An indoor robot of 1.75 kg runs on two endless tracks, two a year, each round a pair of equal wheels with no tensioner. From the rear axle as datum the front one is 164.7 mm ahead, and can be set up to 11.3 mm further; the wheels have drums of 26 mm radius between flanges of 30 mm radius that stand 28.6 mm apart. In the middle of each drum is a groove, 10 mm wide and down to 20.5 mm radius, with 16 teeth up to 25.7 mm radius, 3.8 mm thick at the groove's floor and 2.2 mm at the tip, and the driven wheel gives 0.25 N m in normal use and 1.0 N m at stall, on hard dry floors.

With no tensioner, the band must provide its own tension. I mould it 9.4 mm shorter than its way round the drums, a stretch of 1.9%. In natural rubber of 70 Shore A, about 6 MPa, a section of 28 × 3 mm then pulls 9.6 N a run. The slack run stays taut to 2 × 9.6 × 0.0275 = 0.53 N m, twice the normal torque. With the axles set 11.3 mm further apart, the stretch is 6.5% and the pull 33 N a run.

A width of 28 mm leaves 0.3 mm at each flange. Inside, 47 lugs, 8 mm wide and 5 mm high, run in the groove between the wheel's teeth. The stretched pitch is 10.7 mm against the wheel's 10.8, and the lugs have at least 1.7 mm of play to absorb the difference. With the axles furthest apart the pitch grows to 11.2 mm. Over the eight lugs on a wheel this adds up to 2.0 mm at their tips, and the soft lugs bend by the 0.3 mm that the play lacks. Outside, a cross rib 3.5 mm high stands over each lug, for grip.

The lugs taper so that they run freely in and out between the teeth, and the ribs so that they stand stiffly on a broad foot. The mould needs no taper: it opens along the axles, and the soft band is pulled out of it. One two-plate mould, parted in the middle of the band, makes both tracks.

The model, in FreeCAD:

```python
"""Track, as moulded. The origin lies midway between the axles, 82.4 mm ahead of the rear one; x points ahead, y up and z along the axles."""

import math
import FreeCAD as App
import Part
from FreeCAD import Vector

DRUM_R = 26
TRACK_W, BAND_T, TRACK_RIBS = 28, 3, 47
RIB_H, RIB_FOOT, RIB_TOP = 3.5, 5.6, 3.8
LUG_H, LUG_FOOT, LUG_TOP, LUG_W = 5, 5, 2.8, 8
TRACK_SHORT = 1.5
BAND_R = DRUM_R - TRACK_SHORT
PITCH_R = BAND_R + BAND_T / 2
LEG = 42
DROOP = 30
PIVOT_Y = 46
AXLE_Y = PIVOT_Y + LEG * math.cos(math.radians(DROOP))
TRACK_PITCH = (4 * AXLE_Y + 2 * math.pi * PITCH_R) / TRACK_RIBS
Z = Vector(0, 0, 1)


def polar(r, degrees, about=(0, 0)):
    return about[0] + r * math.cos(math.radians(degrees)), about[1] + r * math.sin(math.radians(degrees))


def on_track(run):
    """The place on the band's middle line after so many mm from under the front wheel, round the front first; x points out of the band."""
    half, straight = math.pi * PITCH_R, 2 * AXLE_Y
    laps, run = divmod(run, half + straight)
    angle = math.degrees(min(run, half) / PITCH_R) - 90
    x, y = polar(PITCH_R, angle, (AXLE_Y - max(run - half, 0), 0))
    turn = App.Placement(Vector(0, 0, 0), App.Rotation(Z, 180 * laps))
    return turn * App.Placement(Vector(x, y, 0), App.Rotation(Z, angle))


def slot(r, width):
    """A solid with round ends about both axles, centred on z = 0."""
    z = -width / 2
    a, b = Vector(AXLE_Y, -r, z), Vector(AXLE_Y, r, z)
    c, d = Vector(-AXLE_Y, r, z), Vector(-AXLE_Y, -r, z)
    wire = Part.Wire([
        Part.Arc(a, Vector(AXLE_Y + r, 0, z), b).toShape(),
        Part.LineSegment(b, c).toShape(),
        Part.Arc(c, Vector(-AXLE_Y - r, 0, z), d).toShape(),
        Part.LineSegment(d, a).toShape(),
    ])
    return Part.Face(wire).extrude(Vector(0, 0, width))


def bar(points, width):
    """A solid with the given outline, centred on z = 0."""
    corners = [Vector(x, y, -width / 2) for x, y in points]
    return Part.Face(Part.makePolygon(corners + corners[:1])).extrude(Vector(0, 0, width))


places, face = [on_track(k * TRACK_PITCH) for k in range(TRACK_RIBS)], BAND_T / 2
band = slot(BAND_R + BAND_T, TRACK_W).cut(slot(BAND_R, TRACK_W))
rib = bar([(face - 0.5, -RIB_FOOT / 2), (face + RIB_H, -RIB_TOP / 2), (face + RIB_H, RIB_TOP / 2), (face - 0.5, RIB_FOOT / 2)], TRACK_W)
lug = bar([(0.3 - face, LUG_FOOT / 2), (-face - LUG_H, LUG_TOP / 2), (-face - LUG_H, -LUG_TOP / 2), (0.3 - face, -LUG_FOOT / 2)], LUG_W)
track = band.multiFuse([s.transformed(place.toMatrix()) for place in places for s in (rib, lug)])

result = track.removeSplitter()
Part.show(result)
```
